The rear bell closes a motor's stator and carries its rear bearing. Depths run rearward from the stator joint.

- Stator: 86 mm square, 58 mm flats between relieved corners, 50.2 mm bore. Winding and board fill the ring from 27 to 39.5 mm radius, to 11.5 mm depth.
- M4 screws at (24.5, 39) and its quarter turns: tie screws enter 7.5 mm from the front, cover screws 6.5 mm from behind.
- Bearing 6202 (35 x 11) from 9 to 20 mm, with a 0.5 mm shim and a DIN 472 circlip ahead. A 21 mm press sleeve reaches it from behind.
- Brake cover: joint at 20.5 mm, 80 mm socket 2.5 mm deep. Rivet heads turn at 25 mm radius from 22.1 mm. The brake's hub, 24 mm across, turns on the axis from 20.5 mm.
- Cable outlet: seat 43 mm above the axis, two M2.5 screws 21 mm apart at 7 mm depth. Its seal has a 12 x 8 mm sleeve that lines the leads' way from 9 to 17 mm depth. The leads already stand up when the bell slides on.

Loads: 55 N radial, 340 N rearward, 4 N m. Yearly need: 20,000.

Everything here hangs on one axis, so the part is die-cast in A380 and then turned where it locates. The front spigot is 50.17 mm and the bearing seat 35.01 mm. A full boss between them would be a 7.6 mm wall, thick enough to invite pores, so the boss is 42 mm across, and the tips of eight 4 mm ribs form the spigot.

The bearing sits against a 2 mm lip. Its 30 mm bore passes the press sleeve and clears the hub by 3 mm all round, and 340 / (π × 35 × 2) = 1.5 MPa of shear is slight. A 37 mm groove holds the circlip.

Behind, a 79.95 mm spigot 1.5 mm high centres the cover. A 1 mm recess in it gives the rivet heads 1.1 mm of room.

The M4 holes are threaded right through, so four holes serve both sets of screws. The window for the leads is 12 mm wide and open at the stator joint, because the bell must slide past leads that are already soldered.

The part in CadQuery (millimetres):

```python
"""Rear bell. z = 0 is the stator joint and z points forward, so depths behind the joint are negative; y is up.

STACK_FRONT, STACK_REAR, MOTOR_HOOD_Z and the cover's, bearing's and circlip's positions count from the motor's mounting face, 107 mm ahead of that joint.
"""

import math
import cadquery as cq

FRAME = 86
FLAT = 58  # width of each side between the corner reliefs
EAR_R, RELIEF_R = 4, 7  # the relief clears the head of an M6 cap screw
FRONT_BELL_L, REAR_BELL_L = 20, 20.5
SHEET, STATOR_SHEETS = 0.5, 174  # thickness and number of the stator's sheets
STACK_L = SHEET * STATOR_SHEETS
STACK_FRONT = -FRONT_BELL_L
STACK_REAR = STACK_FRONT - STACK_L
COVER_FRONT = STACK_REAR - REAR_BELL_L
TIE_AT = (24.5, 39)
SEAM = 0.5  # the chamfer of each casting at its joints
DRAFT_OUT, DRAFT_IN, DRAFT_RIB, DRAFT_PIN = 0.7, 1.5, 3, 1
STOCK, LEAD_IN, ROOT_R, EDGE_R = 0.5, 0.5, 1.5, 1
BELL_ROOM_R = 40.3
SCALLOP_AT, SCALLOP_R = (-21.6, 35.4), 5  # cores out the ears that take no screw
REAR_FLOOR = 18
SPIGOT_L, SPIGOT_RUN_OUT, SPIGOT_PLAY = 2, 0.6, 0.03
REAR_RIB_W = 4
REAR_BOSS_D = 42
DECK_D = 80
DECK_BORE = 74
DECK_H = 1.5
DECK_PLAY = 0.05
LIP_T, LIP_BORE = 2, 30  # the shoulder behind the rear bearing
TAP_CORE = 2.8
PAD_W = 30
POLES = 8
ROTOR_D = 50
AIR_GAP = 0.1
BORE = ROTOR_D + 2 * AIR_GAP
REAR_BEARING = (15, 35, 11, 21.4, 6)
SEAT_PLAY = 0.01
DECK_Z = COVER_FRONT - DECK_H
SHIM_T = 0.5
REAR_BEARING_Z = DECK_Z + LIP_T
REAR_SHOULDER = REAR_BEARING_Z + REAR_BEARING[2]
CLIP_T = 1.5
CLIP_GROOVE = 37
CLIP_SLOT = 1.6
CLIP_Z = REAR_SHOULDER + SHIM_T
CLIP_GROOVE_Z = CLIP_Z + CLIP_T - CLIP_SLOT  # the shim holds the circlip against the groove's front flank
SHOULDER_R = 0.4
MOTOR_HOOD_Z = -114
HOOD_SCREW_X = 10.5
WINDOW_W, WINDOW_L, WINDOW_R, WINDOW_DEEP, WINDOW_Z = 12, 8, 2.5, 5, -6  # the leads' way through the casting
OPEN_WINDOW_L = 20  # the rear bell's runs out through its joint face
TIE_SCREW = (4, 110, 7, 2.8, 1.6)
HOUSING_SCREW = (2.5, 8, 5, 2.1, 1.1)  # ISO 7045


def tan(degrees):
    return math.tan(math.radians(degrees))


def turned(point, degrees):
    """A point of the section, turned about the shaft."""
    c, s = math.cos(math.radians(degrees)), math.sin(math.radians(degrees))
    return (point[0] * c - point[1] * s, point[0] * s + point[1] * c)


def pattern(point, count, start=0):
    return [turned(point, start + 360 * k / count) for k in range(count)]


TIE_HOLES = pattern(TIE_AT, 4)


def frame_outline(z, inset):
    """The frame's section at height z, drawn in by inset all round."""
    side, flat = FRAME / 2 - inset, FLAT / 2 - inset
    ear, relief = EAR_R - inset, RELIEF_R + inset
    outline = cq.Workplane("XY", origin=(0, 0, z)).moveTo(side, ear - flat)
    for k in range(4):
        a = 90 * k
        outline = (
            outline.lineTo(*turned((side, flat - ear), a))
            .tangentArcPoint(turned((side - ear, flat), a), relative=False)
            .lineTo(*turned((flat + relief, flat), a))
            .tangentArcPoint(turned((flat, flat + relief), a), relative=False)
            .lineTo(*turned((flat, side - ear), a))
            .tangentArcPoint(turned((flat - ear, side), a), relative=False)
        )
    return outline.close().val()


def star_outline(z, boss, rib, half, edge_r, root_r):
    """The bearing boss with a rib under each pole: radii of boss and rib tips, half the rib's width, and the corner radii."""
    x, y = math.sqrt((boss + root_r) ** 2 - (half + root_r) ** 2), half + root_r
    foot = (x * boss / (boss + root_r), y * boss / (boss + root_r))
    outline = cq.Workplane("XY", origin=(0, 0, z)).moveTo(rib, edge_r - half)
    for k in range(POLES):
        a, b = 360 * k / POLES, 360 * (k + 1) / POLES
        outline = (
            outline.lineTo(*turned((rib, half - edge_r), a))
            .tangentArcPoint(turned((rib - edge_r, half), a), relative=False)
            .lineTo(*turned((x, half), a))
            .tangentArcPoint(turned(foot, a), relative=False)
            .tangentArcPoint(turned((foot[0], -foot[1]), b), relative=False)
            .tangentArcPoint(turned((x, -half), b), relative=False)
            .lineTo(*turned((rib - edge_r, -half), b))
            .tangentArcPoint(turned((rib, edge_r - half), b), relative=False)
        )
    return outline.close().val()


def revolved(corners):
    """A round body about z from its half section: (r, z) or (r, z, radius) corners."""
    body = cq.Workplane("XZ").polyline([c[:2] for c in corners]).close().revolve()
    for r, z, radius in [c for c in corners if len(c) == 3 and c[2]]:
        body = (
            body.edges("%CIRCLE")
            .filter(lambda e: math.dist((e.radius(), e.Center().z), (r, z)) < 1e-4)
            .fillet(radius)
        )
    return body


def core_pin(d, start, end, angle=DRAFT_PIN, tip=0):
    """A round pin of the die, d across at its root."""
    return revolved([(0, start), (d / 2, start), (d / 2 - abs(end - start) * tan(angle), end, tip), (0, end)])


def frame_stock(back):
    """The frame as cast, drafted from the die's parting, with the chamfers that leave a seam when its ends are faced."""
    foot = back + SEAM + STOCK
    sections = [
        (STOCK, SEAM + STOCK),
        (-SEAM, 0),
        (foot, (-SEAM - foot) * tan(DRAFT_OUT)),
        (back, (-SEAM - back) * tan(DRAFT_OUT) + SEAM + STOCK),
    ]
    return cq.Workplane(obj=cq.Solid.makeLoft([frame_outline(*s) for s in sections], True))


def pad_stock(end):
    """The raised seat of the cable outlet, as cast."""
    return (
        cq.Workplane("XY", origin=(0, FRAME / 2, -SEAM))
        .rect(PAD_W, 2 * (STOCK - end * tan(DRAFT_OUT)))
        .extrude(end + SEAM, taper=DRAFT_OUT)
    )


def window_middle(length):
    """The window's middle, from the cable outlet's screws; its rear end stays in place whatever its length."""
    return WINDOW_Z + (length - WINDOW_L) / 2


def hood_seat_cuts(z, length):
    """Faces the seat of the cable outlet, mills the window for its leads, and drills two M2.5 holes."""
    seat = cq.Workplane("XZ", origin=(0, FRAME / 2, z))
    window = (
        seat.center(0, window_middle(length))
        .rect(WINDOW_W, length)
        .extrude(WINDOW_DEEP)
        .edges("|Y")
        .fillet(WINDOW_R)
    )
    facing = cq.Workplane("XZ", origin=(0, FRAME / 2, z)).rect(2 * PAD_W, FRAME).extrude(-2)
    holes = (
        cq.Workplane("XZ", origin=(0, FRAME / 2, z))
        .pushPoints([(-HOOD_SCREW_X, 0), (HOOD_SCREW_X, 0)])
        .circle(HOUSING_SCREW[0] / 2)
        .extrude(7)
    )
    return window, facing, holes


def spigot_cut():
    """Faces the bell's joint, and turns the spigot that enters the stator's bore."""
    r, room = (BORE - SPIGOT_PLAY) / 2, BORE / 2 + 4
    return revolved([(r - LEAD_IN, SPIGOT_L), (r, SPIGOT_L - LEAD_IN), (r, -SPIGOT_RUN_OUT, SHOULDER_R), (room, -SPIGOT_RUN_OUT), (room, 0), (FRAME, 0), (FRAME, 5), (0, 5), (0, SPIGOT_L)])


def rear_bell_casting():
    """As it leaves the die; z = 0 is the joint with the stator, and the die parts at the foot of its chamfer."""
    back, floor, tip = -REAR_BELL_L - STOCK, -REAR_FLOOR, SPIGOT_L + STOCK
    deck, lip = back - DECK_H, REAR_BEARING_Z - STACK_REAR + STOCK
    slope = (tip - floor) * tan(DRAFT_IN)
    boss, rib = REAR_BOSS_D / 2 + slope, BORE / 2 + STOCK + slope
    # the boss has a rib under each pole; their tips are the spigot
    star = cq.Solid.makeLoft(
        [
            star_outline(floor, boss, rib, REAR_RIB_W / 2 + slope, EDGE_R, EDGE_R),
            star_outline(tip, boss - slope, rib - slope, REAR_RIB_W / 2, EDGE_R - slope, EDGE_R + slope),
        ],
        True,
    )
    # for the end turns and the connection ring
    room = (
        revolved([(0, tip), (BELL_ROOM_R, tip), (BELL_ROOM_R, STOCK), (BELL_ROOM_R - slope, floor), (0, floor)])
        .cut(cq.Workplane(obj=star))
        .faces("<Z")
        .edges()
        .fillet(EDGE_R - 0.2)
    )
    bell = (
        frame_stock(back)
        .union(pad_stock(back + SEAM + 2 * STOCK))
        .union(core_pin(DECK_D + 2 * STOCK, back, deck, DRAFT_IN))
        .cut(revolved([(REAR_BOSS_D / 2, deck), (DECK_BORE / 2, deck), (DECK_BORE / 2 - LEAD_IN, back), (REAR_BOSS_D / 2 + LEAD_IN, back)]))  # room for the hub's rivets
        .union(core_pin(2 * rib + 4, floor, tip))  # bearing boss
        .cut(room)
    )
    scallop = core_pin(2 * SCALLOP_R, STOCK, floor + ROOT_R, DRAFT_IN, EDGE_R)
    for x, y in pattern(SCALLOP_AT, 4):
        bell = bell.cut(scallop.translate((x, y, 0)))
    bell = bell.cut(core_pin(REAR_BEARING[1] - STOCK, tip, lip, tip=EDGE_R))
    bell = bell.cut(core_pin(LIP_BORE - 2 * STOCK, lip, deck, DRAFT_RIB))
    for end in (STOCK, back):
        pin = core_pin(TAP_CORE, end, -REAR_BELL_L / 2)
        for x, y in TIE_HOLES:
            bell = bell.cut(pin.translate((x, y, 0)))
    return bell


seat, deck, rim = (REAR_BEARING[1] + SEAT_PLAY) / 2, -REAR_BELL_L - DECK_H, (DECK_D - DECK_PLAY) / 2
groove = CLIP_GROOVE_Z - STACK_REAR
bell = rear_bell_casting().cut(spigot_cut())
bell = bell.cut(revolved([(0, deck), (rim - LEAD_IN, deck), (rim, deck + LEAD_IN), (rim, -REAR_BELL_L, SHOULDER_R), (FRAME, -REAR_BELL_L), (FRAME, deck - 2), (0, deck - 2)]))
# bearing seat, between its shoulder and the groove for a DIN 472 circlip
bell = bell.cut(revolved([(0, SPIGOT_L), (seat + LEAD_IN, SPIGOT_L), (seat, SPIGOT_L - LEAD_IN), (seat, groove + CLIP_SLOT), (CLIP_GROOVE / 2, groove + CLIP_SLOT),
                          (CLIP_GROOVE / 2, groove), (seat, groove), (seat, deck + LIP_T, 0.2), (LIP_BORE / 2, deck + LIP_T), (LIP_BORE / 2, deck), (0, deck)]))
# M4, for the tie screws in front and the cover's screws behind
bell = bell.cut(cq.Workplane("XY").pushPoints(TIE_HOLES).circle(TIE_SCREW[0] / 2).extrude(FRAME, both=True))
for tool in hood_seat_cuts(MOTOR_HOOD_Z - STACK_REAR, OPEN_WINDOW_L):
    bell = bell.cut(tool)

result = bell
```
